Binoculars need a non-slip surface where the right hand holds the body. The body has a recess 1.2 mm deep for it. Datum: hinge axis, z = 0 at mid-length, z toward the eyes, y up; mm.

- Body outline at z = 0, joined by tangents: circles at (33.3, −20) radius 19.5, (61.5, −27) radius 26 and (53, −17) radius 30. For the last two, radius and centre x both fall 0.033 per mm of z.
- The recess ends at z = ±26.2.
- Above y = −22.5 a bare frame interrupts it between x = 31.5 and 36.8 + 0.03z, with 7 mm corners on the outer side. Inside x = 31.5 the recess continues only within z = ±15.7.
- A strap lug on the underside needs a 17 mm gap at x = 60.5, from z = 21.2 rearward.
- Cover two 3 mm adjuster holes near (29, 2, −6) and (77, −1, 21.5).
- It is fitted after adjustment, round a finished body.
- Sweat, sun, and 60 °C in a parked car.
- 100,000 a year, with room for a brand mark.

The body is already closed when this goes on, so the skin has to open and wrap. I mould it in EPDM rubber, which flexes and stands sun and sweat. It is 1.2 mm thick to fill the recess, with 0.1 mm of clearance at its edges. An open skin doesn't hold itself on, so it is glued into the recess. EPDM takes glue poorly, so its inner face is primed first.

The skin is cut away round the bare frame and the lug. A tongue continues between the hinge arms and covers the front adjuster hole; the main panel covers the rear one.

For grip I use small pyramids, 1.1 mm high, on a pitch of 2.2 by 2.05 mm, in 20 rows and 23 columns. Their sloping sides and the soft rubber let them strip from the mould. The brand mark gets an oval 34 by 8.5 mm, standing 0.8 mm proud with a sunk centre, and the pyramids stop round it.

The part in CadQuery (millimetres):

```python
"""Right grip."""

from functools import cache
from math import acos, atan2, cos, degrees, hypot, radians, sin
import cadquery as cq


def polar(r, angle):
    return cq.Vector(r * cos(radians(angle)), r * sin(radians(angle)))


EYE = cq.Vector(33.3, -20)  # eyepiece axis, from the hinge
PRISM_ANGLE = 38
FRONT_PRISM, REAR_PRISM = 20, 23.5  # width of each prism, and the step that it gives the beam
MIDDLE = EYE + polar(FRONT_PRISM, PRISM_ANGLE)
OBJECTIVE = MIDDLE + polar(REAR_PRISM, PRISM_ANGLE - 90)
HALF, NOSE_R, TAPER = 27.7, 19.5, 0.033
BACK, BACK_R, BELLY, BELLY_R = cq.Vector(53, -17), 30, cq.Vector(61.5, -27), 26
SKIN = 1.2
ARM_IN = 16
ARM_OUT = 26.2
ARM_FOOT = (14.5, -22)
LUG_X = 60.5
LUG_W = 16
LUG_LENGTH = 6
GRIP_EDGE, GRIP_SLANT, GRIP_CORNER, TONGUE_END = 36.8, 0.03, 7, 31.5
STUD_ROWS, STUD_COLUMNS, ROW_PITCH, COLUMN_PITCH, STUD_H, STUD_FROM = 20, 23, 2.05, 2.2, 1.1, 35.3
BADGE_L, BADGE_W, BADGE_COLUMN = 34, 8.5, 10.5
CAP_D = 63.5
FLOOR = OBJECTIVE.y - CAP_D / 2


def circles(z):
    """Centre and radius of the housing's nose, belly and back at z."""
    shift = cq.Vector(-TAPER * z, 0, z)
    return [
        (EYE + cq.Vector(0, 0, z), NOSE_R),
        (BELLY + shift, BELLY_R - TAPER * z),
        (BACK + shift, BACK_R - TAPER * z),
    ]


def bearing(way):
    return degrees(atan2(way.y, way.x))


@cache
def contour(z, inset=0.0):
    """The housing's outline at z: round the nose, under the belly and over the back."""
    rounds, edges = circles(z), []
    pairs = list(zip(rounds, rounds[1:] + rounds[:1]))
    normals = [bearing(b - a) - degrees(acos((ra - rb) / (b - a).Length)) for (a, ra), (b, rb) in pairs]
    for ((a, ra), (b, rb)), start, end in zip(pairs, normals[-1:] + normals, normals):
        arc = [a + polar(ra - inset, start + (end - start) % 360 * share) for share in (0, 0.5, 1)]
        edges += [cq.Edge.makeThreePointArc(*arc), cq.Edge.makeLine(arc[2], b + polar(rb - inset, end))]
    return cq.Wire.assembleEdges(edges)


def hull(inset, half=HALF):
    return cq.Workplane(obj=cq.Solid.makeLoft([contour(z, inset) for z in (-half, half)], True))


def make_skin(gap):
    """The grip's wrap round the housing, clear of the silver frame, the arms and the lug."""
    end = ARM_OUT - gap
    plane = cq.Workplane("XZ", origin=(0, ARM_FOOT[1] - 0.5 - gap, 0))
    panel = (
        plane.polyline(
            [(GRIP_EDGE + gap + GRIP_SLANT * z, z) for z in (end + 0.1, -end - 0.1)]
            + [(90, -end - 0.1), (90, end + 0.1)]
        )
        .close()
        .extrude(-50)
        .edges("|Y")
        .fillet(GRIP_CORNER)
    )
    tongue = plane.rect(2 * (TONGUE_END - gap), 2 * (ARM_IN - 0.3 - gap)).extrude(-50)
    frame = plane.rect(2 * (GRIP_EDGE + 2 * GRIP_CORNER), 2 * HALF).extrude(-50).cut(panel).cut(tongue)
    lug = cq.Workplane(origin=(LUG_X, FLOOR, HALF)).box(LUG_W + 1 + 2 * gap, 30, 2 * (LUG_LENGTH + 0.5 + gap))
    return hull(0, end).cut(hull(SKIN)).cut(frame).cut(lug)


def on_grip(column, z):
    """A place on the grip's face, so many stud columns from the edge of the field."""
    outline = contour(z)
    share = 1 - (STUD_FROM + (column + 0.5) * COLUMN_PITCH) / outline.Length()
    along = -outline.tangentAt(share)
    normal = cq.Vector(-along.y, along.x, TAPER * (1 - along.y))
    return cq.Location(cq.Plane(outline.positionAt(share), along, normal))


def make_stud():
    """A pyramid, its foot sunk into the skin."""
    x, y = (COLUMN_PITCH - 0.1) / 2, (ROW_PITCH - 0.1) / 2
    foot = [cq.Vector(*p, -0.1) for p in ((-x, -y), (x, -y), (x, y), (-x, y))]
    tip = cq.Vector(0, 0, STUD_H)
    outlines = [foot] + [[a, b, tip] for a, b in zip(foot, foot[1:] + foot[:1])]
    faces = [cq.Face.makeFromWires(cq.Wire.makePolygon(points, close=True)) for points in outlines]
    return cq.Solid.makeSolid(cq.Shell.makeShell(faces))


def in_badge(x, z):
    return hypot(x, max(abs(z) - (BADGE_L - BADGE_W) / 2, 0)) <= BADGE_W / 2


badge = (
    cq.Workplane(origin=(0, 0, -0.7))
    .slot2D(BADGE_L, BADGE_W, 90)
    .extrude(1.5)
    .faces(">Z")
    .edges()
    .fillet(0.4)
    .cut(cq.Workplane(origin=(0, 0, 0.4)).slot2D(BADGE_L - 2, BADGE_W - 2, 90).extrude(1))
)
badge = cq.Workplane(obj=badge.val().moved(on_grip(BADGE_COLUMN, 0)))

stud = make_stud()
rows = [(row - (STUD_ROWS - 1) / 2) * ROW_PITCH for row in range(STUD_ROWS)]
spots = [
    on_grip(column, z)
    for column in range(STUD_COLUMNS)
    for z in rows
    if not in_badge((column - BADGE_COLUMN) * COLUMN_PITCH, z)
]
studs = cq.Workplane().newObject([stud.moved(spot) for spot in spots])

result = make_skin(0.1).union(badge).union(studs)
```
